In each joint of a crawler chain a bush turns on the pin, and the sprocket drives the chain by pushing on it.

Working outward from the chain's middle on both sides: the sprocket's tooth covers the first 18 mm, and seats the bush in a 20.5 mm radius. The side links that grip the bush have 39 mm eyes from 21 to 38 mm. The next pair of links begins at 39 mm and swings past, 8° one way and 40° the other. A seal ring, 28 mm inside and 35 outside, presses on each end face of the bush. The pin is ground to 24.08 mm.

The pull reaches 51 kN when the drive stalls. Grit gets at the outside all the time, and nobody greases the joint. Allow for 10,800 a year.

The bush wears inside on the pin and outside on the sprocket, and takes knocks from every tooth. Case-hardened 16MnCr5 suits that: a hard skin on both faces over a tough core. It is turned from tube, which saves drilling out the bore, and ground outside after hardening.

The outside is 39.08 mm, a press fit of 0.08 in the links' eyes. The bore is 24.4 mm, so the pin has 0.32 mm of play before pressing closes it a little. That leaves a wall of 7.3 mm.

It is 76 mm long. Its ends come flush with the gripping links at 38 mm and stay 1 mm from the next pair. With 0.5 mm chamfers inside and 1 mm outside, the flat end runs from 25.4 to 37 mm in diameter and covers the whole seal ring.

At full pull the pressure on the pin is 51,000 / (24 × 76) = 28 MPa.

CAD program (build123d, mm):

```python
"""Track bush."""

from math import hypot
from build123d import *

LINK_MID = 38.5
LINK_PLAY = 1  # between neighbouring links
BUSH_D = 39
BUSH_BORE = 24.4
PIN_GRIP = 0.08
BUSH_L = 2 * LINK_MID - LINK_PLAY


def outline(points, plane=Plane.XY):
    """A polygon; a third number rounds that corner, or chamfers it if negative."""
    with BuildSketch(plane) as sketch:
        with BuildLine():
            Polyline(*[p[:2] for p in points], close=True)
        make_face()
        for x, y, size in (p for p in points if len(p) == 3):
            corner = min(sketch.vertices(), key=lambda v: hypot(v.X - x, v.Y - y))
            fillet(corner, size) if size > 0 else chamfer(corner, -size)
    return sketch.sketch


def half_section(outside, inside=None):
    """The half section of a turned piece, from its two lists of (diameter, z)."""
    inside = inside or [(0, outside[0][1]), (0, outside[-1][1])]
    return outline([(d / 2, *rest) for d, *rest in outside + inside[::-1]], Plane.XZ)


BUSH_OUTSIDE = [(BUSH_D + PIN_GRIP, -BUSH_L / 2, -1), (BUSH_D + PIN_GRIP, BUSH_L / 2, -1)]
BUSH_INSIDE = [(BUSH_BORE, -BUSH_L / 2, -0.5), (BUSH_BORE, BUSH_L / 2, -0.5)]

with BuildPart() as bush:
    revolve(half_section(BUSH_OUTSIDE, BUSH_INSIDE), Axis.Z)

result = bush.part
```
